The transformer tank is sealed and completely full of oil, so its walls must both cool the oil and give way as it swells. You have the two long sides: 2,400 panels a year.

Each panel closes an opening 600 long and 680 high between two steel bands, and must lap 10 over each band. Round end panels join it at both upright edges. Flat stays, 6 thick, stand upright at 240 either side of the middle, from 4 to 49 out from the bands' face; leave them a way through. You may build out 250 from that face.

I need about 2.8 m² of extra cooling surface from each panel. It should take up about 4 litres at 0.15 bar, draw in again in the cold, and pass a 0.23 bar tightness test. Our folding line makes only flat panels with all folds equally deep.

Hollow fins folded from the wall sheet itself give cooling and movement together. Ten of them, 205 deep and 696 high, have 10 × 2 × 0.205 × 0.696 = 2.85 m² of flank. All are equally deep, so the folding line can make them.

The sheet is 1.2 mm S235. Taken as a strip clamped at root and tip, a flank sees 0.015 × 205² / (2 × 1.2²) = 219 MPa at 0.15 bar, just under yield. I estimate about 4 litres of swelling there, still to be tested. Sheet of 1.5 would be 1.95 times as stiff, and the same oil would push it to 0.29 bar, beyond the test pressure.

The 7 mm oil gap lets the flanks draw in when cold. At a pitch of 60, the stays pass midway between two fins, and 25 mm of flat remains at each upright edge for the seam. The fins' ends draw in over 15 mm and are seam-welded shut. The sheet is 700 high, for both laps.

The model, in FreeCAD:

```python
"""Side wall. Its hollow fins point to +y; origin in the middle of its lower inside edge."""

import FreeCAD as App
import Part
from FreeCAD import Vector

TANK_X = 300
WALL_H = 700
WALL_T = 1.2
FIN_GAP, FIN_PITCH, FIN_DEPTH, FIN_COUNT = 7, 60, 205, 10
FIN_RIM, FIN_TIP_R, FIN_PINCH, FIN_PINCH_L = 2, 2, 1.1, 15
FIN_W = FIN_GAP + 2 * WALL_T


def fold(width, height, depth, tip_r=0):
    """One fin, or the room in it. Its ends are only drawn in, not pinched to an edge and clipped"""
    x, z = width / 2, height / 2
    flank = [(x - FIN_PINCH, -z), (x, FIN_PINCH_L - z), (x, z - FIN_PINCH_L), (x - FIN_PINCH, z)]
    corners = [Vector(u, 0, v) for u, v in flank + [(-u, -v) for u, v in flank]]
    part = Part.Face(Part.makePolygon(corners + corners[:1])).extrude(Vector(0, depth, 0))
    if tip_r:
        block = Part.makeBox(width, depth, 2 * height, Vector(-x, 0, -height))
        tip_edges = [e for e in block.Edges
                     if abs(e.CenterOfMass.y - depth) < 0.01 and abs(e.CenterOfMass.z) < 0.01]
        part = part.common(block.makeFillet(tip_r, tip_edges))
    return part


height = WALL_H - 2 * FIN_RIM
wall = Part.makeBox(2 * TANK_X, WALL_T, WALL_H, Vector(-TANK_X, 0, 0))
fin = fold(FIN_W, height, FIN_DEPTH + WALL_T, FIN_TIP_R)
room = fold(FIN_GAP, height - 2 * WALL_T, FIN_DEPTH)
places = [Vector((i - (FIN_COUNT - 1) / 2) * FIN_PITCH, 0, WALL_H / 2) for i in range(FIN_COUNT)]

part = wall.multiFuse([fin.translated(place) for place in places]).removeSplitter()
part = part.cut([room.translated(place) for place in places])

result = part.removeSplitter()
Part.show(result)
```
